Each of the two hinged rings around a telescope tube is closed by a bolt that swings into place, so 6,000 bolts a year are needed. The bolt turns on a 2.5 mm cross pin in the lower lug and swings up into a fork in the upper one. Both forks are about 6.2 mm wide at their narrowest. Measured from the pin, the lower lug's underside is 4.5 mm below, the fork's root is 6.5 mm to the side, and the face where an M6 hand knob bears is 23.5 mm above. The knob's thread is 22 mm deep. A strong hand puts 2 Nm on the knob. The bolt must swing clear without the knob coming off, and it lives outdoors.

At 2 Nm an M6 thread pulls with about 2/(0.2 × 0.006) = 1,700 N. The weakest place is the cross hole. A 2.7 mm hole through the 5.4 mm shank leaves 9 mm², so the stress there is about 190 MPa. Stainless 304 yields at a little over 200 MPa, so this is a thin margin, to be proved by a torque test.

Stainless also needs no coating that the knob would wear off. The bolt is turned from bar, threaded and cross-drilled. The hole gives the pin 0.2 mm of play for an easy swing.

The tail ends 4 mm below the pin, so it stays inside the lug and clears the fork's root as it turns. The M6 thread starts 18 mm above the pin and ends at 39 mm. The knob therefore has 15.5 mm of thread when tight, and can back off several turns before the bolt swings out. The whole bolt is 43 mm long.

The model, in CadQuery:

```python
"""Swing bolt."""

import cadquery as cq

EDGE = 0.5
BOLT_D = 5.4
BOLT_L = 43
BOLT_TAIL = 4
BOLT_THREAD = 21
PIVOT_D = 2.5
PIN_PLAY = 0.2

bolt = (
    cq.Workplane("XY", origin=(0, 0, -BOLT_TAIL))
    .circle(BOLT_D / 2)
    .extrude(BOLT_L - BOLT_THREAD)
    .faces(">Z")
    .workplane()
    .circle(6 / 2)
    .extrude(BOLT_THREAD)
    .faces("<Z or >Z")
    .edges()
    .chamfer(EDGE)
)

pivot = cq.Workplane("XZ").circle((PIVOT_D + PIN_PLAY) / 2).extrude(BOLT_D, both=True)

result = bolt.cut(pivot)
```
